The battery of a small aircraft is changed through an opening in the top of its nylon body, and this lid closes it. Stations run aft from the nose ring, heights from the thrust line. The opening spans stations 119.6 to 236 on top and reaches down both sides to height 24.5, where its sloping ends have closed in to 131.5 and 233.5; the body's outside changes there from an 86 mm circle to a chamfered box 84 mm across. The lid rests on a 3 mm ledge and turns 100° on a 1.5 mm pin at station 116, height 40.5, in two slots 7.6 mm wide, 12.5 mm either side of centre. A toggle latch with two M2 studs, at stations 223.5 and 229, pulls it aft. It also carries a whip antenna with a 4 mm foot at station 200, the antenna's lead and a 1 mm stay cord. Suction in flight is about 4 N. Yearly need: 100.

The lid continues a surface that changes from round to chamfered, so it is a 1 mm piece of that skin in sintered PA12, with 0.5 mm of seam all round.

Four newtons of suction are little; the latch's pull matters more. It runs from a pad 2 mm thick under the studs, along two ribs, to the hinge lugs, so the thin skin does not carry it alone. The lugs are 7 mm wide with 1.4 mm of wall round the pin. Building the lid on its side lays the layers round those lugs instead of across them.

The pin is glued in the lid's 1.6 mm bores and turns in the body. Holes so small tend to sinter tight, and the pin has only 0.1 mm to spare, so a 1.6 mm drill is run through both lugs first. The stud holes are drilled in a jig that holds the lid by a pin through its lugs, because the distance between lugs and studs sets how tightly the latch closes. They are sintered as 1.2 mm pilots, and a bush in the jig guides a 2.1 mm drill. In holes of 2.05 mm the drill would follow the hole it finds, and a sintering error of about 0.3 mm in the 113 mm from pin to rear stud would stay. A pilot that is 0.3 mm off reaches 0.6 + 0.3 = 0.9 mm from the drill's axis, and the drill, 1.05 mm in radius, removes it all. Small eyes hold the stay and the antenna's lead, and a boss takes the antenna's foot.

The model, in build123d:

```python
"""Front hatch."""

import math
from functools import cache
from build123d import *

SLIP = 0.2
SEAM, HATCH_SEAM = 0.3, 0.5             # added to the whip's hole; round the hatch
HULL_R, HULL_WALL = 43, 1
HULL_FRONT, ROUND_END, BOX_START, HULL_END = 51, 96, 215, 372
BOX_HALF, BOX_FLAT = 42, 22
NECK_START = 442
NECK_HALF = 17
NECK_FLAT = 7
TAIL_ROWS = [(HULL_END, BOX_HALF, BOX_FLAT, BOX_HALF, BOX_FLAT), (418, 25.5, 15.5, 23.5, 12.5), (NECK_START, NECK_HALF, NECK_FLAT, NECK_HALF, NECK_FLAT)]
HATCH_SILL = 24.5
FRONT_HATCH = [(117.5, 46), (131.5, HATCH_SILL), (233.5, HATCH_SILL), (236, BOX_HALF), (236, 46)]
REAR_HATCH = [(274, 46), (274, BOX_HALF), (286, HATCH_SILL), (354, HATCH_SILL), (361, 34), (363.2, BOX_HALF), (363.2, 46)]
FRONT_HINGE, REAR_HINGE = (116, 40.5), (367, 40)
FRONT_LUG_X, REAR_LUG_X, LUG_W, LUG_R = 12.5, 14, 7, 2.2
FRONT_SEAM = 236
LUG_BORE = 1.6
LEDGE = 3
STUD_PILOT = 1.2                        # the latch's holes are then drilled to 2.1 in a jig, placed from the lugs
STAY_D = 1
STAY_EYE_Z = 37.8
STAY_Y = (204, 340)                     # stations of the front and rear hatches' stays; this lid uses the first
COAX_EYE, COAX_HOLE = 18, 3             # from the hinge to the eye that holds the whip's lead
FRONT_ANTENNA_Y = 200
WHIP_D = 1.2
LATCH_PAD = 2
LEVER_END = 16.5
LATCH_STUDS = (7, 12.5)
SIDES = (1, -1)
X, Y, Z = Vector(1, 0, 0), Vector(0, 1, 0), Vector(0, 0, 1)
FROM_BASE = (Align.CENTER, Align.CENTER, Align.MIN)
CUT, KEEP = Mode.SUBTRACT, Mode.INTERSECT


def sin(angle):
    return math.sin(math.radians(angle))


def cos(angle):
    return math.cos(math.radians(angle))


def tan(angle):
    return math.tan(math.radians(angle))


def radial(angle):
    """The way out from the thrust line, from +x toward +z."""
    return Vector(cos(angle), 0, sin(angle))


def rib_plane(x):
    """A side view: sketched in y and z, extruded toward the port tip."""
    return Plane.YZ.offset(x)


def pad(xs, ys, zs, mode=Mode.ADD):
    """A rectangular pad or pocket between limits."""
    with Locations((min(xs), min(ys), min(zs))):
        Box(*(abs(b - a) for a, b in (xs, ys, zs)), align=Align.MIN, mode=mode)


def boss(start, way, d, length, mode=Mode.ADD):
    """A round boss or, cut, a plain hole."""
    with Locations(Plane(start, z_dir=way)):
        Cylinder(d / 2, length, align=FROM_BASE, mode=mode)


def octagon(y, half, flat, top, side, inset=0):
    half, top, flat, side = half - inset, top - inset, flat - inset * tan(22.5), side - inset * tan(22.5)
    quarter = [(half, side), (flat, top), (-flat, top), (-half, side)]
    return Wire.make_polygon([(x, y, z) for x, z in quarter + [(-x, -z) for x, z in quarter]])


@cache
def barrel(inset=0, past=0):
    """The fuselage's body: a circle that blends into the chamfered box, whose corners fade out toward the nose."""
    corner, r = math.degrees(math.atan2(BOX_FLAT, BOX_HALF)), HULL_R - inset
    angles = [turn + a for turn in (0, 90, 180, 270) for a in (corner, 90 - corner)] + [360 + corner]
    circle = Wire([Edge.make_three_point_arc(*(radial(t) * r + Y * ROUND_END for t in (a, (a + b) / 2, b))) for a, b in zip(angles, angles[1:])])
    box = [octagon(y, *TAIL_ROWS[0][1:], inset) for y in (BOX_START, HULL_END + past)]
    nose = [circle.moved(Pos(0, HULL_FRONT - past - ROUND_END, 0)), circle]
    return Solid.make_loft(nose + box, ruled=True)


def hatch_outline(points, grow=0):
    with BuildSketch(rib_plane(0)) as outline:
        Polygon(*points[:-1], (points[-1][0], 60), (points[0][0], 60), align=None)
        if grow:
            offset(amount=grow, kind=Kind.INTERSECTION)
    return outline.sketch


HATCHES = [(FRONT_HATCH, FRONT_HINGE, FRONT_LUG_X, 1), (REAR_HATCH, REAR_HINGE, REAR_LUG_X, -1)]


def hatch(points, hinge, lug_x, way, seam, antenna_y, stay_y):
    """A piece of the fuselage's skin with two ribbed hinge lugs, a pad under its latch, eyes for its stay and its whip's lead, and a boss for the whip."""
    y, z = hinge
    with BuildPart() as lid:
        extrude(hatch_outline(points, -HATCH_SEAM), 50, both=True)
        add(barrel(HULL_WALL, 1), mode=CUT)
        pad((-5, 5), (seam - way * (LEDGE + 1), seam - way * LEVER_END), (BOX_HALF - LATCH_PAD, 50))
        boss((0, antenna_y, BOX_HALF - 6), Z, 6.6, 10)
        for side in SIDES:
            pad((side * (lug_x - LUG_W / 2), side * (lug_x + LUG_W / 2)), (y, y + way * 11), (z - LUG_R + 0.4, z + LUG_R))
            with BuildSketch(rib_plane(side * lug_x)):            # a rib carries each lug's load along the skin
                run = [(y + way * 8, 50), (y + way * 8, z - LUG_R + 0.4), (y + way * 16, z - LUG_R - 1.2), (seam - way * 6, BOX_HALF - 2), (seam - way * 6, 50)]
                Polygon(*run[::way], align=None)
            extrude(amount=0.8, both=True)
        pad((-lug_x, lug_x), (y + way * 9.5, y + way * 11), (z - LUG_R + 0.4, 50))
        eye = Vector(lug_x - 1.5, stay_y, STAY_EYE_Z)
        boss(eye, X, 5.4, 3)
        pad((eye.X, eye.X + 3), (eye.Y - 2.7, eye.Y + 2.7), (eye.Z, 50))
        boss(eye, X, STAY_D + 0.6, 3, CUT)
        eye = Vector(0, y + way * COAX_EYE - 1, STAY_EYE_Z)
        boss(eye, Y, 5, 2)
        pad((-2.5, 2.5), (eye.Y, eye.Y + 2), (eye.Z, 50))
        boss(eye, Y, COAX_HOLE, 2, CUT)
        add(barrel(), mode=KEEP)
        for side in SIDES:
            boss((side * (lug_x - LUG_W / 2), y, z), X * side, 2 * LUG_R, LUG_W)
            boss((side * lug_x, y, z), Z, 1.6, 5, CUT)            # a drop of glue here locks the pin
        boss((-30, y, z), X, LUG_BORE, 60, CUT)
        for stud in LATCH_STUDS:
            boss((0, seam - way * stud, BOX_HALF + 1), -Z, STUD_PILOT, 5, CUT)
        boss((0, antenna_y, BOX_HALF - 1.5), -Z, 4 + SLIP, 6, CUT)
        boss((0, antenna_y, BOX_HALF - 2), Z, WHIP_D + SEAM, 6, CUT)
    return lid.part


result = hatch(*HATCHES[0], FRONT_SEAM, FRONT_ANTENNA_Y, STAY_Y[0])
```
